- Insulates the live winding of a flat heater from the earthed steel wall of an oven chamber, and passes the heat into that wall.
- Datum: the heater's centre on the wall, x along the heater.
- Wall: two M4 studs at x = ±52, each with a weld flange 5.5 across and 1 high.
- Winding, pressed on from above: bare ribbon within x = ±89 and y = ±37.1, at least 6.4 from the studs' centres.
- Two live terminal heads, 14 along x by 20, lie flat on the part at x = ±97.5.
- Live metal stays 3 mm or more from the part's edges and openings.
- Room on the wall: x = ±112, y = ±44.
- 220 V mains, 50 W per heater; ribbon about 290 °C, wall up to 265 °C.
- 16,000 a year.

The sheet has to stop mains voltage but not heat, at a ribbon temperature of about 290 °C. Silicone rubber would not last there; mica does, and it insulates well even when thin.

At 0.5 mm it costs little temperature. Half of the 50 W arises in the 18 runs of ribbon that lie on the sheet, each 2 mm wide and about 75 mm long. 25 W over their 0.0027 m² is 9,300 W/m². The other half arises on the winding's far side and must pass the sheet too; spread over the winding's 0.178 × 0.074 m, it adds 1,900 W/m². That makes 11,200 W/m² under the ribbon, and 11,200 × 0.0005 / 0.25 is about 22 K. The 25 K between ribbon and wall leave room for that.

The outline of 216 × 82 follows from the live parts. It runs 3.5 mm past the terminal heads at the ends and 3.9 mm past the ribbon along the sides, and still fits between the obstacles on the wall.

The two holes are 6.5 mm. They clear the studs' weld flanges by 0.5 mm all round, so the sheet lies flat on the wall, and they leave about 3.2 mm to the nearest ribbon.

A flat outline with two holes is one stroke of a simple cutting die, which 16,000 pieces a year easily repay.

The model, in CadQuery:

```python
"""Inner mica."""

import cadquery as cq

HEATER_L = 216
HEATER_W = 82
MICA = 0.5
HEATER_STUDS = 104
STUD_HOLE = 6.5

r = 3

result = (
    cq.Workplane("XY")
    .box(HEATER_L, HEATER_W, MICA, centered=(True, True, False))
    .edges("|Z")
    .fillet(r)
    .faces(">Z")
    .workplane(origin=(0, 0, MICA))
    .pushPoints([(-HEATER_STUDS / 2, 0), (HEATER_STUDS / 2, 0)])
    .hole(STUD_HOLE)
)
```
